Design the piece that insulates the front end of one stator tooth and guides its coil. Twelve go into a motor, 600,000 a year. Radii are from the motor axis, heights from the core's end face.

- Tooth: 6 mm wide, with winding room from radius 23.7 to 31.9
- Slot mouths: 2.2 mm wide, centred 15° to either side of the tooth; each is shared with the next tooth's insulator
- Bore: radius 22.5, filled by a mandrel when the core is closed
- Coil: 0.85 mm wire at 0.9 mm pitch, up to five layers, wound tight round the tooth; its inside bend must not be sharp
- Slot liners: 0.25 mm film on both flanks, 0.5 mm proud of the core
- Room: 6.7 mm high, and 15° to either side of the tooth
- It must stay in place before and during winding, at up to 130 °C afterwards in resin

The coil needs a smooth saddle between two walls, and 600,000 a year makes that a moulding. PBT-GF30 V0 stands the winding's pull and heat.

The saddle is 1.2 mm high and as wide as the tooth. Its upper edges are rounded to about 0.6 mm, so the wire turns without a sharp corner. Five layers at 0.9 mm pitch add 4.5 mm, so both cheeks are 5.7 mm high. That leaves 1 mm below the room's limit.

The inner cheek is 0.95 mm thick and 11.8 mm wide, just inside the tooth's 30° share. The outer one is 1.2 x 9 mm.

Two pegs, 1.4 x 0.95 mm and 2 mm long, straddle the tooth's tip in the slot mouths and locate the piece before winding. Each takes less than half a mouth, which leaves room for the neighbour's peg. They stay 0.1 mm clear of the mandrel. A foot on the yoke carries the gate.

Plain pegs would locate the piece but not grip: each stands 0.075 mm clear of the tooth's tip, so the piece could lift off the core before the wire holds it. Each peg therefore has a crush rib toward the tooth, 0.125 mm proud, which is 0.05 mm more than the gap. If the pegs are moulded 0.05 mm too far apart, 0.025 mm of grip is left on each side, enough for a piece of 0.3 g. The ribs taper by 3° and their lower ends are 0.03 mm clear of the tip, so the piece starts easily and is then pressed down onto the core.

The model, in FreeCAD:

```python
"""Front insulator."""

import math

import FreeCAD as App
import Part
from FreeCAD import Vector

TEETH = 12
TOOTH_W = 6
SLOT_IN = 23.7
SLOT_OUT = 31.9
SLOT_MOUTH = 2.2
PEG_AT, PEG_SIZE, PEG_L, PEG_PLAY = 23.3, (1.4, 0.95), 2, 0.15  # an insulator's two pegs straddle the tooth's tip, in the slot mouths
RIB_R, RIB_L, RIB_DRAFT, RIB_GRIP = 0.2, 1.5, 3, 0.05  # a crush rib on each peg grips the tooth's tip until the wire holds the piece
LINER = 0.25
BARREL_H = 1.2
CHEEK_H = 5.7
INNER_CHEEK = (0.95, 11.8)
OUTER_CHEEK = (1.2, 9)
FOOT_L, FOOT_W = 3.5, 4
WIRE = 0.85
WIRE_BEND = 1.3
MOULD_DRAFT = 0.6
PEG_CHAMFER = 0.2


def rounded(length, width, radius, at=(0, 0), z=0, inset=0):
    """The outline of a rounded rectangle at height z, moved inward by the inset."""
    x, y = length / 2 - radius, width / 2 - radius
    r = radius - inset
    centres = [Vector(at[0] + i * x, at[1] + j * y, z) for i, j in ((1, 1), (-1, 1), (-1, -1), (1, -1))]
    arcs = [Part.makeCircle(r, c, Vector(0, 0, 1), 90 * n, 90 * (n + 1)) for n, c in enumerate(centres)]
    edges = []
    for n, arc in enumerate(arcs):
        following = arcs[(n + 1) % 4]
        start = arc.valueAt(arc.LastParameter)
        end = following.valueAt(following.FirstParameter)
        edges += [arc, Part.makeLine(start, end)]
    return Part.Wire(edges)


def drafted(length, width, radius, at, height, draft):
    """A rounded block on z = 0 whose walls have a draft, so that it narrows toward its top."""
    inset = height * math.tan(math.radians(draft))
    return Part.makeLoft([rounded(length, width, radius, at), rounded(length, width, radius, at, height, inset)], True, True)


HALF_PITCH = 180 / TEETH


def cheeks(outer=OUTER_CHEEK):
    """The two cheeks of an insulator: length along the tooth, width, and middle."""
    return [(*INNER_CHEEK, SLOT_IN - INNER_CHEEK[0] / 2), (*outer, SLOT_OUT + outer[0] / 2)]


def pegs():
    """The two pegs, widest at z = 0 and chamfered at their tips."""
    off = (SLOT_MOUTH - PEG_PLAY - PEG_SIZE[1]) / 2
    slope = math.tan(math.radians(MOULD_DRAFT))
    sections = [
        (-PEG_L, PEG_L * slope + PEG_CHAMFER),
        (-PEG_L + PEG_CHAMFER, (PEG_L - PEG_CHAMFER) * slope),
        (0, 0),
        (BARREL_H, BARREL_H * slope),
    ]
    shapes = []
    for side in (-1, 1):
        peg = Part.makeLoft([rounded(*PEG_SIZE, 0.3, (PEG_AT, -side * off), z, inset) for z, inset in sections], True, True)
        shapes.append(peg.rotated(Vector(0, 0, 0), Vector(0, 0, 1), side * HALF_PITCH))
    return shapes


def ribs():
    """The pegs' crush ribs, whose crests overlap the tooth's tip by the grip."""
    off = SLOT_MOUTH / 2 + RIB_GRIP - RIB_R
    tip = RIB_R - RIB_L * math.tan(math.radians(RIB_DRAFT))
    shapes = []
    for side in (-1, 1):
        rib = Part.makeCone(tip, RIB_R, RIB_L, Vector(PEG_AT, -side * off, -RIB_L))
        shapes.append(rib.rotated(Vector(0, 0, 0), Vector(0, 0, 1), side * HALF_PITCH))
    return shapes


outer = OUTER_CHEEK
height = CHEEK_H

barrel = Part.makeBox(SLOT_OUT - SLOT_IN + 1, TOOTH_W, BARREL_H, Vector(SLOT_IN - 0.5, -TOOTH_W / 2, 0))
top_edges = [
    e for e in barrel.Edges
    if e.BoundBox.XLength > 1 and abs(e.CenterOfMass.z - BARREL_H) < 0.001
]
barrel = barrel.makeFillet(WIRE_BEND - WIRE / 2 - LINER, top_edges)

parts = []
for (length, width, middle), top in zip(cheeks(outer), (CHEEK_H, height)):
    parts.append(drafted(length, width, 0.3, (middle, 0), top, MOULD_DRAFT))
parts.append(drafted(FOOT_L - 0.4, FOOT_W, 0.5, (SLOT_OUT + FOOT_L / 2 + 0.2, 0), BARREL_H, MOULD_DRAFT))
parts += pegs()
parts += ribs()

result = barrel.multiFuse(parts).removeSplitter()
Part.show(result)
```
